- Moves a robot's gripper forward, so that it clears a camera mounted beside the wrist, and offers the gripper the same face again.
- Datum: the wrist flange's face at z = 0, z toward the gripper; mm.
- Wrist flange: 60 across, six M4 threads on a 49 circle, centring recess 32 × 2, with a 15 mm electrical socket in its middle that the gripper's plug must reach.
- A 2 mm camera plate with a 32 hole lies on the flange and is clamped with it.
- The camera looks forward from z = 0, 49 off the axis, and sees 29° to each side toward the gripper.
- The gripper needs six M4 on a 49 circle and a 32 recess.
- Load 50 N at the front face; torque 10 N m, peak 16 N m.
- 100 a year.

How far forward may the gripper go? The adapter's front edge must stay out of the picture. At 66 mm across and 23 mm long, that edge lies 36° off the camera's line of sight, outside the 29° it sees. The gripper still gains 21 mm over the camera plate.

Two sets of six holes share the 49 mm circle, turned 30° from each other. One set is counterbored 14 mm deep for the M4 screws into the wrist; the other is tapped for the gripper. So the gripper stands 30° round from its place on the bare wrist, and the robot's program must allow for that. The body widens from 60 to 66 mm, because at 60 only 1.4 mm would remain outside the counterbores. Now it is 4.4 mm.

A 31.9 mm spigot passes through the camera plate and centres all three parts. But the gripper now stands 23 mm further from the socket, and a plug fixed in its face would fall short by that much. So a 23 mm extension stands in the adapter's 24 mm bore. It is plugged into the socket first, and the adapter slips over it; a 2 mm lip with a 16 mm hole then keeps it from coming out with the gripper's plug.

I ask the socket's designer for this extension. From the socket's face, which lies at z = -0.5, its body is 23.8 mm across and 19.3 mm long, and ends 0.2 mm short of the lip. A neck 15 mm across and 3.7 mm long follows, with the same socket in its end. That end is turned 30° anticlockwise, seen from the gripper, and the gripper goes on turned likewise: in the other five places the pins don't meet. Without the extension the gripper has no power, so the adapter can't be used before it is there. The model still lacks the extension: it holds only the adapter. A plug on a lead goes into it too, and needs no more lead.

I turn the adapter from 6061 bar and drill it on the mill. It is tumbled and painted, with the spigot, the recess, both clamped faces and all holes masked: 0.05 mm of paint on each side would use up the spigot's 0.1 mm of play.

CAD program (FreeCAD, mm):

```python
"""Camera adapter. Repeats the tool flange's face beyond the camera."""

import math

import FreeCAD as App
import Part
from FreeCAD import Vector

PITCH = 0.7  # M4
TAP_DRILL = 3.3
CLEARANCE = 4.5
COUNTERBORE = 8.2
LEAD = 0.4  # lead-in chamfer

BARREL_D = 60
TOOL_CIRCLE = 49
TOOL_PILOT_D = 32
ADAPTER_D, ADAPTER_L, CAMERA_PLATE_T = 66, 23, 2
LIP_HOLE, LIP_T = 16, 2  # the lip holds the socket's extension in the bore
SCREW_D = 4
ADAPTER_SCREW_GRIP = 9
TOOL_SCREW_LENGTH = 8


def polar(r, degrees, z=0):
    return Vector(r * math.cos(math.radians(degrees)), r * math.sin(math.radians(degrees)), z)


def bolt_circle(d, z, count=6, start=0):
    return [polar(d / 2, start + k * 360 / count, z) for k in range(count)]


def turned(steps):
    """A revolve about z from corners (diameter, z) or (diameter, z, chamfer)."""
    corners = [Vector(s[0] / 2, 0, s[1]) for s in steps]
    profile = []
    for k, (step, at) in enumerate(zip(steps, corners)):
        if len(step) == 3:
            for other in (corners[k - 1], corners[(k + 1) % len(corners)]):
                profile.append(at + (other - at).normalize() * step[2])
        else:
            profile.append(at)
    face = Part.Face(Part.makePolygon(profile + profile[:1]))
    return face.revolve(Vector(0, 0, 0), Vector(0, 0, 1), 360)


def clear_for(grip, sink):
    """A clearance hole over the grip; sink is how deep the head lies."""
    floor = -grip - 0.3
    return turned([(0, floor), (CLEARANCE, floor), (CLEARANCE, 0), (COUNTERBORE, 0), (COUNTERBORE, sink), (0, sink)])


def tap_for(length):
    """A tapped hole, blind with the drill's run-out."""
    top = 0.2
    end = -(length + 1.5 * PITCH + 0.1)
    floor = end - 1.5 * PITCH - 0.1
    return turned([(0, floor - 0.3 * TAP_DRILL), (TAP_DRILL, floor), (TAP_DRILL, end), (SCREW_D, end), (SCREW_D, top), (0, top)])


pilot = TOOL_PILOT_D - 0.1
adapter = turned([
    (24, -1.5, LEAD), (pilot, -1.5, LEAD), (pilot, CAMERA_PLATE_T), (BARREL_D, CAMERA_PLATE_T),
    (BARREL_D, 6), (ADAPTER_D, 9), (ADAPTER_D, ADAPTER_L, 1), (TOOL_PILOT_D, ADAPTER_L, LEAD),
    (TOOL_PILOT_D, ADAPTER_L - 2), (LIP_HOLE, ADAPTER_L - 2),
    (LIP_HOLE, ADAPTER_L - 2 - LIP_T), (24, ADAPTER_L - 2 - LIP_T),
])

screw_hole = clear_for(ADAPTER_SCREW_GRIP, ADAPTER_L - ADAPTER_SCREW_GRIP)
tool_hole = tap_for(TOOL_SCREW_LENGTH)
holes = [screw_hole.translated(at) for at in bolt_circle(TOOL_CIRCLE, ADAPTER_SCREW_GRIP)]
holes += [tool_hole.translated(at) for at in bolt_circle(TOOL_CIRCLE, ADAPTER_L, start=30)]

result = adapter.cut(holes)
Part.show(result)
```
